A 90 x 60 mm solar panel turns on a servo at one of its long edges. I need the strip that is glued along that edge on the panel's back and takes the mounting pieces. 20 a year, used indoors.

Datum: the turning axis, square to the strip, 13 mm above the middle of the panel's 90 mm length.
- The panel's back lies 5 mm in front of the axis. A 5 mm washer sits on the axis and must stay clear.
- A cleat, 10 mm wide and 2 mm thick, stands square to the panel, centred on the axis and flush with the strip's servo-side edge. It enters the strip.
- Two braces, 2 mm thick, stand against the cleat, 4 mm either side of the axis. Each has a tenon that runs 4 mm on from the cleat.

A push on the panel brings 285 N mm through these joints. Width available: 10.15 mm, from the strip's servo-side edge, which lies 3 mm in from the panel's edge, to the cross strips glued on at the panel's two ends.

The washer reaches 2.5 mm from the axis and the panel's back is at 5 mm, so the strip must be thinner than 2.5 mm. Maple 2 mm thick leaves 0.5 mm clear and glues well. It is laser-cut, since all its features are plain outlines through the sheet.

The strip runs the panel's full 90 mm, for the longest glue line, and is 10 mm wide. A notch 10.3 mm long and 2 mm deep in the edge takes the cleat. From it, two slots 2.3 mm wide run on to 6.15 mm from the edge for the braces' tenons. The pieces thus lock into the wood and don't hang on butt joints.

The play is 0.15 mm a side, enough for glue and for easy fitting by hand. Beyond the slots 3.85 mm of wood remains, and the panel's back, glued on behind, bridges the cuts.

The part in build123d (millimetres):

```python
"""Horn stick. The side stick next to the servo, with housings for the cleat and the tenons of its braces.

The origin is the middle of the face towards the turning axis, which lies at y = 13, z = -3; +z points to the panel and -x to the servo.
"""

from build123d import *

PANEL_L = 90
PANEL_DROP = 13  # its middle lies this far below the axis
STICK_W, STICK_T, STICK_PLAY = 10, 2, 0.15
BRACE_TENON = 4
BRACE_Y = (STICK_W - STICK_T) / 2
ON_BASE = (Align.CENTER, Align.CENTER, Align.MIN)


def stick(length):
    with BuildPart() as plain:
        Box(STICK_W, length, STICK_T, align=ON_BASE)
    return plain.part


with BuildPart() as horn_stick:
    add(stick(PANEL_L))
    with BuildSketch():
        with Locations((-STICK_W / 2, PANEL_DROP)):
            Rectangle(STICK_T, STICK_W + 2 * STICK_PLAY, align=(Align.MIN, Align.CENTER))
            with GridLocations(0, 2 * BRACE_Y, 1, 2):
                Rectangle(STICK_T + BRACE_TENON + STICK_PLAY, STICK_T + 2 * STICK_PLAY, align=(Align.MIN, Align.CENTER))
    extrude(amount=STICK_T, mode=Mode.SUBTRACT)

result = horn_stick.part
```
